This plate joins an underwater thruster's pod to the controller case below it. Datum: middle of the plate's underside, x aft, z up.

- The case lies flat against the underside for x ±48.
- Four M4 screws come up at x ±33.75, y ±27 and end at z = 5.9. Round each, a 6 mm spacer stands up to z = 1.
- The pylon's foot, 20 long and 27 wide, is centred at x = −52.5 with its face at z = 6. It has M4 threads at y ±7 and 3 mm dowels at x = −58 and −47.
- The duct, 99 across, runs from x = 19 to 62.5 with its axis at z = 52. It has M4 threads underneath at x = 27 and 55.

Thrust is 108 N along the axis, either way, and reaches the plate mainly through the pylon. Stay within 145 x 75 mm. Salt water; 500 a year.

The foot's height sets the thickness at 6 mm. Thrust bends the plate with about 108 × 49 = 5,300 N mm. The weakest section is at the pylon's two screws. Less the holes and sinks it is worth about 20 x 6 mm, which gives 44 N/mm², so anodised 6061 is ample and light. I mill it from flat bar.

The duct's underside is at z = 2.5, below the top face. I cut a hollow seat of its own radius, 3.5 mm deep at the middle, which also keeps it from shifting sideways. The seat starts 1.5 mm ahead of the duct, so the cutter's corner radius stays clear of the rim.

The case covers the duct's front screw, so that one must be sunk, and I countersink all four pylon and duct screws alike from below. The sinks are 2.25 mm deep and just fit the 2.5 mm left under the duct. The four stack screws get threads in the plate, with 1 mm seats for the spacers.

The outline follows the loads: lobes round the four screws, a 49 mm waist, and rounded points under foot and duct. Four 4.5 mm holes are spare.

The part in build123d (millimetres):

```python
"""Upper plate."""

from build123d import *

AXIS_Z = 96.5
EDGE = 0.3
PIN_PLAY = 0.03
CLEAR = {2: 2.4, 2.5: 2.7, 3: 3.4, 4: 4.5}
SINK_D = 9  # ISO 10642 M4
STACK_X = 62.5
STACK_PITCH_X, STACK_PITCH_Y = 67.5, 54
BASE_T = 7
CASE_H = 37.5
SEAT_D = 6.1
PLATE_SEAT = 1
PLATE_L, PLATE_T, PLATE_WAIST = 125, 6, 49
PLATE_APEX, PLATE_CORNER = 66.5, (36, 36.8)
PLATE_TIP_R, PLATE_LOBE_R = 13, 8
PLATE_Z = BASE_T + CASE_H
SPARE_D, SPARE_X, SPARE_PITCH_X, SPARE_PITCH_Y = CLEAR[4], 43.5, 43, 19
SEAT_GAP = 1.5
PYLON_L = 20
FOOT_X = PYLON_L / 2
FOOT_SCREW_PITCH = 14
DOWEL_D = 3
DOWEL_PITCH = 11
DUCT_X = 81.5
DUCT_D = 99
DUCT_SCREW_X = (8, 36)
LOW = (Align.CENTER, Align.CENTER, Align.MIN)
FLIP = Rot(180, 0, 0)
STACK_HOLES = [(sx * STACK_PITCH_X / 2, sy * STACK_PITCH_Y / 2) for sx in (-1, 1) for sy in (-1, 1)]
SPARE_HOLES = [(SPARE_X - STACK_X + a * SPARE_PITCH_X / 2, b * SPARE_PITCH_Y / 2) for a, b in ((-1, 0), (0, -1), (0, 1), (1, 0))]
FOOT_HOLES = [(FOOT_X - STACK_X, s * FOOT_SCREW_PITCH / 2) for s in (-1, 1)]
DOWEL_HOLES = [(FOOT_X - STACK_X + s * DOWEL_PITCH / 2, 0) for s in (-1, 1)]
DUCT_HOLES = [(DUCT_X + x - STACK_X, 0) for x in DUCT_SCREW_X]


def plate_outline():
    """Two pointed ends, four lobes round the stack screws, and a waist."""
    x, y = PLATE_CORNER
    with BuildSketch() as outline:
        with BuildLine():
            for s in (1, -1):
                Polyline((s * x, y), (s * PLATE_APEX, 0), (s * x, -y))
                ThreePointArc((-x, s * y), (0, s * PLATE_WAIST / 2), (x, s * y))
        make_face()
        fillet([v for v in outline.vertices() if abs(abs(v.Y) - y) < 1e-3], PLATE_LOBE_R)
        fillet([v for v in outline.vertices() if abs(v.Y) < 1e-3], PLATE_TIP_R)
    return outline.sketch


with BuildPart(Plane.YZ.offset(DUCT_X - SEAT_GAP - STACK_X)) as seat:
    with Locations((0, AXIS_Z - PLATE_Z)):
        Cylinder(DUCT_D / 2, PLATE_L / 2, align=LOW, rotation=(0, 0, 90))
    fillet(seat.edges().filter_by(GeomType.CIRCLE).sort_by(Axis.X)[0], SEAT_GAP)
with BuildPart() as plate:
    extrude(plate_outline(), PLATE_T, dir=(0, 0, 1))
    add(seat.part, mode=Mode.SUBTRACT)
    with Locations(*SPARE_HOLES):
        Hole(SPARE_D / 2)
    with Locations(*STACK_HOLES):
        Hole(4 / 2)
    with Locations(*[Pos(x, y) * FLIP for x, y in STACK_HOLES]):
        CounterSinkHole(SEAT_D / 2, SEAT_D / 2 + EDGE, PLATE_SEAT, 90)
    with Locations(*DOWEL_HOLES):
        Hole((DOWEL_D + PIN_PLAY) / 2)
    with Locations(*[Pos(x, y) * Rot(180, 0, 0) for x, y in FOOT_HOLES + DUCT_HOLES]):
        CounterSinkHole(CLEAR[4] / 2, SINK_D / 2, counter_sink_angle=90)

result = plate.part
```
